- Closes the cable box at the rear of a robot's base and carries the floor cable's connector.
- Datum: the plate's centre, x across, y down.
- Box: outer face about 150 × 120 mm, opening 130 × 100 mm, M4 threads at (±70, ±50) and (±70, 0).
- Connector: its body passes through at 34 × 78 mm, under a flange of 45 × 113 mm that is 4 mm thick. M4 × 8 screws at (±16, ±51.5).
- A grease nipple with an M10×1 thread, 7 mm long, at (−50, 38).
- Load: plugging by hand and the pull of a 22 mm cable.
- Must keep out dust and splashes.
- One per robot, 150 a year.

A flat plate with threads in it is a laser job. I choose 5 mm S235, zinc plated. The connector's screws have 8 − 4 = 4 mm left below its flange, so they hold in the plate itself and need no nuts inside the box. The nipple's fine thread gets five turns in the same thickness.

The window is 35 × 82 mm. That leaves 0.5 mm at each side of the connector's body and 2 mm at each end, and the connector's flange still covers it all round. The outline is 152 × 122 mm, 2 mm over the box's nominal size each way. Six 4.5 mm holes take the box's screws. The two at mid-height halve the span along the short sides, which helps the joint stay closed. They don't seal it alone: along the top and bottom the screws stand 140 mm apart, and between them dust and splashes would creep in where bare metal lies on metal. So the box's 10 mm rim is coated with flange sealant all round, and round each screw hole, before the plate goes on. The same sealant goes under the connector's flange and round the nipple's thread, the other two ways in. I choose a neutral-curing silicone, which fills small gaps and gives off no acid to corrode the contacts. Whenever the plate comes off, both faces must be cleaned and coated afresh.

The part in CadQuery (millimetres):

```python
"""Connector plate."""

import cadquery as cq

CLEAR = {3: 3.4, 4: 4.5, 5: 5.5, 6: 6.6, 8: 9, 10: 11, 12: 13.5, 16: 18}


def corners(x, y):
    return [(x, y), (-x, y), (-x, -y), (x, -y)]


BOX_WIDTH = 150
BOX_H = 120
BOX_POINTS = corners(70, 50) + [(70, 0), (-70, 0)]
CONNECTOR_T, CONNECTOR_CUTOUT, CONNECTOR_POINTS = 5, (35, 82), corners(16, 51.5)  # heavy-duty connector, size 16B
NIPPLE_AT = (-50, 38)

cutout = (
    cq.Workplane("XY")
    .rect(*CONNECTOR_CUTOUT)
    .extrude(CONNECTOR_T)
    .edges("|Z")
    .fillet(3)
)

plate = (
    cq.Workplane("XY")
    .rect(BOX_WIDTH + 2, BOX_H + 2)
    .extrude(CONNECTOR_T)  # the face at z = 0 lies on the box's rim, in flange sealant
    .edges("|Z")
    .fillet(4)
    .cut(cutout)
)

result = (
    plate
    .copyWorkplane(cq.Workplane("XY", origin=(0, 0, CONNECTOR_T)))
    .pushPoints(BOX_POINTS)
    .hole(CLEAR[4])
    .pushPoints(CONNECTOR_POINTS)
    .hole(4)  # M4
    .pushPoints([NIPPLE_AT])
    .hole(10)  # a grease port, M10x1 to DIN 3852
)
```
